Needed: the upper part of a split connecting rod for a two-cylinder air compressor, 2,000 a year, two to a machine. Dimensions start at the crankpin's centre.

- The crankpin is 39.94 mm in diameter, with 30 mm between its webs.
- The piston pin's centre is 155 mm away. Its bush, 23 mm outside and 25 mm long, is pressed into this part and has an oil hole on top.
- The separate cap meets this part on the crankpin's centre plane. It has M8 threads 28 mm to each side, and takes two 4 mm dowels 30 mm to each side, both 9.5 mm off the middle plane.
- The piston leaves 29 mm between its bosses and 28 mm above the pin's centre.
- The rod swings through a 63 mm bore that starts 106 mm above the crankshaft; stroke is 76 mm.
- Thrust is 5.7 kN at 720 rpm.
- Lubrication is by splashed oil.

Sand-cast aluminium A356 keeps the swinging mass low, and the load allows it. The shank is an I section, 18 mm deep with a web of about 8 mm. Near the small end it has some 270 mm², so 5.7 kN gives 21 MPa. It tapers from 28 to 20 mm wide and clears the bore's lower edge by about 5 mm.

The joint face is milled first and its dowel holes reamed. Both eyes are then bored from those dowels. The screw holes are 9 mm for M8, so only the dowels locate the cap, and their offset to one side lets it fit one way only.

Flat seats 22 mm above the joint take the screw heads. A 2 mm deep relief at the split keeps its edges off the crankpin. A 4 mm hole through the top of the small end feeds splashed oil to the bush.

CAD program (CadQuery, mm):

```python
"""Connecting rod."""

import math

import cadquery as cq

M8_CLEAR = 9
DRAFT, CAST_FILLET = 2, 3
ROD_L = 155
CRANKPIN = 40
BIG_END_R = 28
BIG_END_W = 29.6
BIG_END_H = 22
ROD_BOLT_X = 28
SMALL_END_R = 17
SMALL_END_W = 25
BIG_END_X = 37
SCREW_SEAT_X = 16
SCREW_SEAT_R = 4
OIL_HOLE = 4
DOWEL_DEPTH = 7
DOWEL_PILOT = 3.6
DOWEL_HOLES = (3.98, 4.02)
SPLIT_RELIEF = (41, 2)
DOWELS = [(-30, 0, 9.5), (30, 0, 9.5)]  # both on one side, so that the cap fits one way only
BUSH_D = 23


def big_end(half, stock):
    """Half a big end with its bolt bosses, on the +y side; stock lies on its joint face and its bolt seats."""
    top = BIG_END_H + 2
    x = math.sqrt(BIG_END_R**2 - top**2)
    return (
        cq.Workplane("XY")
        .moveTo(-BIG_END_X, -stock)
        .lineTo(BIG_END_X, -stock)
        .lineTo(BIG_END_X, top)
        .lineTo(x, top)
        .threePointArc((0, BIG_END_R), (-x, top))
        .lineTo(-BIG_END_X, top)
        .close()
        .extrude(half, both=True, taper=DRAFT)
    )


def rod_body():
    shank = (
        cq.Workplane("XY")
        .polyline([(-14, 24), (14, 24), (10, ROD_L - 12), (-10, ROD_L - 12)])
        .close()
        .extrude(9, both=True, taper=5)
    )
    # I section
    pocket = (
        cq.Workplane("XY", origin=(0, ROD_L / 2 + 6, -9))
        .slot2D(ROD_L - 60, 11, 90)
        .extrude(5, taper=15)
        .faces(">Z")
        .edges()
        .fillet(CAST_FILLET)
    )
    small_end = (
        cq.Workplane("XY", origin=(0, ROD_L, 0))
        .circle(SMALL_END_R)
        .extrude(SMALL_END_W / 2, both=True, taper=DRAFT)
    )
    return (
        shank.cut(pocket)
        .cut(pocket.mirror("XY"))
        .union(small_end)
        .union(big_end(BIG_END_W / 2, 3))
    )


def dowel_hole(at, d, depth):
    """A dowel's hole in the joint face, with its pilot hole that ends in the drill's point."""
    pilot_depth = depth + 1.5
    return (
        cq.Workplane("XY", origin=at)
        .polyline([
            (0, 0),
            (d / 2, 0),
            (d / 2, depth),
            (DOWEL_PILOT / 2, depth),
            (DOWEL_PILOT / 2, pilot_depth),
            (0, pilot_depth + 0.3 * DOWEL_PILOT),
        ])
        .close()
        .revolve(360, (0, 0, 0), (0, 1, 0))
    )


below_joint = cq.Workplane("XY", origin=(0, -5, 0)).box(100, 10, 50)
crankpin = cq.Workplane("XY").circle(CRANKPIN / 2).extrude(BIG_END_W / 2, both=True)
bush = cq.Workplane("XY", origin=(0, ROD_L, 0)).circle(BUSH_D / 2).extrude(SMALL_END_W / 2, both=True)
screw_seats = (
    cq.Workplane("XY")
    .pushPoints([(side * (SCREW_SEAT_X + 16), BIG_END_H + 10) for side in (-1, 1)])
    .box(32, 20, 2 * BIG_END_W)
    .edges("|Z")
    .fillet(SCREW_SEAT_R)
)
bolt_holes = (
    cq.Workplane("XZ")
    .pushPoints([(-ROD_BOLT_X, 0), (ROD_BOLT_X, 0)])
    .circle(M8_CLEAR / 2)
    .extrude(-BIG_END_H)
)
# the relief that keeps the split's edges off the crankpin
relief = cq.Workplane("XY").box(*SPLIT_RELIEF, BIG_END_W, centered=(True, False, True))
oil_hole = (
    cq.Workplane("XZ", origin=(0, ROD_L + SMALL_END_R, 0))
    .circle(OIL_HOLE / 2)
    .extrude(SMALL_END_R - 8)
)

rod = (
    rod_body()
    .cut(below_joint)
    .cut(crankpin)
    .cut(bush)
    .cut(screw_seats)
    .cut(bolt_holes)
    .cut(relief)
    .cut(oil_hole)
)
for at in DOWELS:
    rod = rod.cut(dowel_hole(at, DOWEL_HOLES[0], DOWEL_DEPTH))

result = rod
```
